Each joint of a walking exoskeleton is driven by a ball screw that pulls ropes. This part rides on the nut and takes the ropes' ends. Datum: the screw axis (z) and the part's middle plane.

- Nut: body 19 mm in diameter, its flange resting on top, four M3 screws at x = ±12.5, y = ±6.5.
- A guide rod of 8 mm at x = −22 stops rotation, through a bush 10 mm outside and 23 long.
- Two rope thimbles, 4.5 wide, with 12 mm groove floors and 2.1 mm rope eyes round them. Each is held by an M6 pin, 12 long, with a 4.5 × 7.5 tip. The ropes must not tilt the nut.
- Pull: up to 2.3 kN on each thimble, up or down.
- Housing walls at y = ±22.
- At each end of the stroke, sheaves of 23.1 radius stand with their axes at x = 22, 25 mm above or below the middle plane, between |y| = 11.5 and 18.1.
- 400 a year.

The ropes must not tilt the nut, so both rope pins lie on one line through the screw axis, one each side. The part is a 10 mm plate milled from 7075 and anodised, 43 mm across, which leaves 0.5 mm to each housing wall.

Each thimble drops into a slot 17.4 × 4.7 mm. Its pin screws through the outer cheek, and the tip enters the 3 mm wall beside the nut. A tip of 7.5 mm would just fill the thimble's 4.5 and the wall's 3, which leaves no gap to the nut: within ordinary tolerances the pin could pinch the nut before its shoulder clamps the thimble. The pin's designer is therefore asked to have each tip ground 0.3 mm shorter, to 7.2 mm. That leaves 0.3 mm to the nut, and 2.7 mm of the tip in the wall. An eye near that wall then puts about 1.6 kN on it, or 1,600 / (4.5 × 2.7) = 132 MPa of bearing pressure, which 7075 takes.

The sheaves set the front edge. At x = 12 their rims come within 4.2 mm of the middle plane, and a full plate reaches 5. The bridge in front of each slot is therefore cut back by 2 mm on both faces, to 6 mm thick.

A round ear on the guide rod is 24 mm long, to hold the whole bush and steady the plate.

CAD program (FreeCAD, mm):

```python
"""Carriage. Both rope pins lie on one line through the screw's axis, so the ropes don't tilt the nut."""

import math
import FreeCAD as App
import Part
from FreeCAD import Vector

NUT_D = 19
NUT_BOLTS = [(x, y) for x in (-12.5, 12.5) for y in (-6.5, 6.5)]
CARRIAGE_T = 10
CARRIAGE_HALF = 21.5
EAR_L = 24
ROD_X = -22
ROD_D = 8
ROPE_D = 3
EYE_D = 2.1
ROPE_PIN_M, ROPE_PIN_L, ROPE_PIN_TIP = 6, 12, (4.5, 7.5)  # the pins for the thimbles in the carriage, before 0.3 is ground off their tips
THIMBLE_D = 4 * ROPE_D
THIMBLE_W = 4.5
THIMBLE_PLAY = 0.2
BRIDGE_RELIEF = 2


def outline(*corners):
    """A face through rounded corners (x, y, radius)."""
    points, turns = [Vector(x, y, 0) for x, y, r in corners], []
    for k, (p, corner) in enumerate(zip(points, corners)):
        r = corner[2]
        back, on = (points[k - 1] - p).normalize(), (points[(k + 1) % len(points)] - p).normalize()
        half = math.acos(back.dot(on)) / 2
        reach = r / math.tan(half)
        turns.append((p + back * reach, p + (back + on).normalize() * (r / math.sin(half) - r), p + on * reach))
    edges = []
    for (a, middle, b), (after, _, _) in zip(turns, turns[1:] + turns[:1]):
        edges += [Part.Arc(a, middle, b).toShape(), Part.LineSegment(b, after).toShape()]
    return Part.Face(Part.Wire(edges))


def oblong(x0, x1, y0, y1, r):
    return outline((x0, y0, r), (x1, y0, r), (x1, y1, r), (x0, y1, r))


def pad(face, z0, z1):
    return face.translated(Vector(0, 0, z0)).extrude(Vector(0, 0, z1 - z0))


def seat(d, depth, at):
    """A hole down from a point, with a chamfered mouth."""
    down = Vector(0, 0, -1)
    return [Part.makeCylinder(d / 2, depth, at, down), Part.makeCone(d / 2 + 0.4, d / 2, 0.4, at, down)]


THIMBLE_Z = CARRIAGE_HALF - ROPE_PIN_L + ROPE_PIN_TIP[1] - THIMBLE_W / 2

top, eye, inner = CARRIAGE_T / 2, THIMBLE_D / 2 + EYE_D + 0.6, THIMBLE_Z - THIMBLE_W / 2
side = [(17, 10, 2), (12, 10.5, 2.65), (12, CARRIAGE_HALF, 2), (-12, CARRIAGE_HALF, 3), (-18, 10, 8), (-29.5, 6, 5)]

carriage = pad(outline(*side, *[(x, -y, r) for x, y, r in side[::-1]]), -top, top)
carriage = carriage.fuse(Part.makeCylinder(7, EAR_L - top, Vector(ROD_X, 0, top - EAR_L))).removeSplitter()

cuts = seat(NUT_D, CARRIAGE_T, Vector(0, 0, top))
cuts += seat(ROD_D + 2, EAR_L, Vector(ROD_X, 0, top))
cuts += [Part.makeCylinder(1.5, CARRIAGE_T, Vector(x, y, -top)) for x, y in NUT_BOLTS]
for way in (1, -1):
    cuts.append(pad(oblong(-eye, eye, way * inner, way * (inner + THIMBLE_W + THIMBLE_PLAY), 1.6), -top, top))  # for a thimble with its two eyes
    for z in (-top, top - BRIDGE_RELIEF):  # the slot's front bridge is thinner, and passes the sheaves at the stroke's ends
        cuts.append(pad(oblong(6.5, 30, way * 9.5, way * 30, 6.5), z, z + BRIDGE_RELIEF))
    mouth, inward = Vector(0, way * CARRIAGE_HALF, 0), Vector(0, -way, 0)
    cuts.append(Part.makeCylinder(ROPE_PIN_M / 2, 6, mouth, inward))
    cuts.append(Part.makeCylinder((ROPE_PIN_TIP[0] + 0.1) / 2, ROPE_PIN_L + 1, mouth, inward))
for tool in cuts:
    carriage = carriage.cut(tool)

result = carriage.removeSplitter()
Part.show(result)
```
